A drone has folding two-blade propellers under its arms, and most of them turn anticlockwise seen from above. This is their blade. The hub hangs upside down from the motor.
- Pivot: a 14 mm post, 32 mm from the rotor's axis, between two plates 12.6 mm apart. A wave spring in that gap needs 0.6 mm.
- A fixed block's face stands 11.8 mm from the pivot's centre. The block is 24 mm long, 12 mm to each side of the pivot, and stands 3 mm out from the plate next to the motor. The blade must swing about 90° both ways before it stops there.
- Disc no more than 700 mm across; pitch 216 mm (8.5 inch) a turn.
- Speed 3,100 rpm in hover, 4,400 at most. Thrust of up to 35 N a blade.
- Used outdoors, in light rain.
- 1,000 a year, all alike enough to be paired by weight.

A twisted blade, a thousand times a year and always the same, is a case for a mould. Nylon with 30% glass gives the stiffness.

The tip is 286 mm from the pivot, so the disc is 636 mm. The blade is widest, 60 mm, at 80 mm from the pivot, and 28 mm near the tip. Its angle follows the pitch: at radius 112, atan(216 / (2π × 112)) = 17°, falling to 6.5° outboard. Because the hub hangs upside down, the curved edge leads and the camber is turned over.

A solid root would cool slowly and sink. Instead the eye has 4.4 mm walls round a 14.2 mm hole and is 12 mm deep, which leaves the spring its 0.6 mm. I estimate a pull of 1.5 kN at top speed: 1,500 / (2 × 4.4 × 12) = 14 MPa on average, and more at the hole's edge.

Three drafted ribs on both faces lead the pull into the blade and fade out by 76 mm. The outer ones meet the block when the blade is folded.

The model, in CadQuery:

```python
"""Lower blade CCW. The origin is the pivot's centre, halfway through the eye; x runs toward the tip.
z points away from the motor, so it points down when the blade hangs on the drone."""

import math
import cadquery as cq

ROOT_R = 11.5
ROOT_L = 13
ROOT_HOLE = 14.2
ROOT_T = 4.4  # the thickest wall that the moulding bears
EYE_H, EYE_DRAFT = 12, 1
RIB_AT, RIB_W, RIB_H, RIB_END, RIB_DRAFT = (-9.7, 0, 9.7), 2.6, 5.7, 76, 2
BLADE_CAMBER = 0.04
BLADE_ROWS = [
    (ROOT_L, ROOT_R, -ROOT_R, 0, 0, ROOT_T, ROOT_T),
    (22, ROOT_R, -15, 0.8, 6, 4.35, 3.2),
    (34, 12, -28, 4, 15, 4.3, 1.6),
    (48, 13, -39, 6.5, 19, 4.25, 1),
    (62, 14, -43.5, 7, 19, 4.2, 1),
    (80, 15, -45, 6.8, 17, 4.1, 1),
    (100, 15.5, -42, 6, 15, 4, 1),
    (125, 15.5, -34, 5, 12.5, 3.8, 1),
    (155, 15.5, -27, 4, 10.5, 3.4, 1),
    (190, 15.5, -22, 3.2, 9, 3, 1),
    (230, 15, -18, 2.5, 7.5, 2.6, 1),
    (258, 14, -15.5, 2, 6.5, 2.3, 1),
    (270, 13.5, -14.5, 1.5, 6.5, 2.2, 1),
    (278, 7, -14.5, -4, 6.5, 2.4, 1.2),
    (286, -6, -15, -14, 6.5, 2.2, 1.4),
]


def blade_row(span):
    """The blade's sizes at any span, on curves through BLADE_ROWS that never overshoot them."""
    rows = BLADE_ROWS
    rates = [[(v - u) / (b[0] - a[0]) for u, v in zip(a, b)] for a, b in zip(rows, rows[1:])]
    slopes = [[1] + [0] * 6, *([2 * p * q / (p + q) if p * q > 0 else 0 for p, q in zip(a, b)] for a, b in zip(rates, rates[1:])), rates[-1]]
    k = max(i for i in range(len(rates)) if rows[i][0] <= span)
    step = rows[k + 1][0] - rows[k][0]
    t = (span - rows[k][0]) / step
    return [(1 + 2 * t) * (1 - t) ** 2 * a + t * (1 - t) ** 2 * step * p + t * t * (3 - 2 * t) * b + t * t * (t - 1) * step * q
            for a, b, p, q in zip(rows[k], rows[k + 1], slopes[k], slopes[k + 1])]


BLADE_STATIONS = [*range(ROOT_L, 61, 6), *range(61, 253, 12), *range(253, 287, 3)]
RIB_STATIONS = [*range(0, 20, 4), *range(20, RIB_END + 1, 8)]
CHORD_STEPS = [0, 0.04, 0.14, 0.3, 0.5, 0.7, 0.87, 1]


def aerofoil(span, hand, lower, skin, steps=CHORD_STEPS):
    """Points from nose to tail on the top (skin 1), the mean line (0) or the underside (-1).
    A lower blade hangs the other way up, so its curved edge leads and its camber is turned over."""
    _, straight, curved, height, angle, thick, edge = blade_row(span)
    chord, points = straight - curved, []
    camber = BLADE_CAMBER * chord * (ROOT_T - edge) / ROOT_T * (-1 if lower else 1)
    for u in steps:
        back = 1 - u if lower else u
        swell = 2.6 * math.sqrt(abs(u)) * (1 - u)
        z = height - back * chord * math.tan(math.radians(angle)) + 4 * camber * u * (1 - u) + skin * (edge + (thick - edge) * swell) / 2
        points.append(cq.Vector(span, hand * (straight - back * chord), z))
    return points


def blade_section(span, hand, lower):
    top, under = (aerofoil(span, hand, lower, skin) for skin in (1, -1))
    return cq.Wire.assembleEdges([
        cq.Edge.makeSpline(top, parameters=CHORD_STEPS),
        cq.Edge.makeLine(top[-1], under[-1]),
        cq.Edge.makeSpline(under[::-1], parameters=[1 - u for u in CHORD_STEPS[::-1]]),
        cq.Edge.makeLine(under[0], top[0]),
    ])


def rib_section(span, across, hand, lower):
    """A rib stands on both sides of the mean line, and sinks into the blade toward its end."""
    row = max(span, ROOT_L)
    _, straight, curved, *_ = blade_row(row)
    backs = [(straight - across + s * RIB_W / 2) / (straight - curved) for s in (-1, 1)]
    a, b = (cq.Vector(span, p.y, p.z) for p in aerofoil(row, hand, lower, 0, [1 - back if lower else back for back in backs]))
    up = cq.Vector(0, 0, RIB_H - (RIB_H - 0.3) * (span / RIB_END) ** 2)
    lean = (b - a).normalized() * (up.z * math.tan(math.radians(RIB_DRAFT)))
    return cq.Wire.makePolygon([a, a + lean + up, b - lean + up, b, b - lean - up, a + lean - up], close=True)


hand = 1
lower = True

part = (
    cq.Workplane("XY")
    .moveTo(0, ROOT_R)
    .lineTo(ROOT_L, ROOT_R)
    .lineTo(ROOT_L, -ROOT_R)
    .lineTo(0, -ROOT_R)
    .threePointArc((-ROOT_R, 0), (0, ROOT_R))
    .close()
    .extrude(ROOT_T / 2, both=True)
)
rim = ROOT_R - (EYE_H - ROOT_T) / 2 * math.tan(math.radians(EYE_DRAFT))
eye = (
    cq.Workplane("XZ")
    .polyline([(0, -EYE_H / 2), (rim, -EYE_H / 2), (ROOT_R, -ROOT_T / 2), (ROOT_R, ROOT_T / 2), (rim, EYE_H / 2), (0, EYE_H / 2)])
    .close()
    .revolve(360, (0, 0, 0), (0, 1, 0))
)
part = part.union(eye)
part = part.union(cq.Workplane(obj=cq.Solid.makeLoft([blade_section(span, hand, lower) for span in BLADE_STATIONS])))
for across in RIB_AT:
    part = part.union(cq.Workplane(obj=cq.Solid.makeLoft([rib_section(span, across, hand, lower) for span in RIB_STATIONS])))

result = part.cut(cq.Workplane("XY").circle(ROOT_HOLE / 2).extrude(EYE_H / 2, both=True))
```
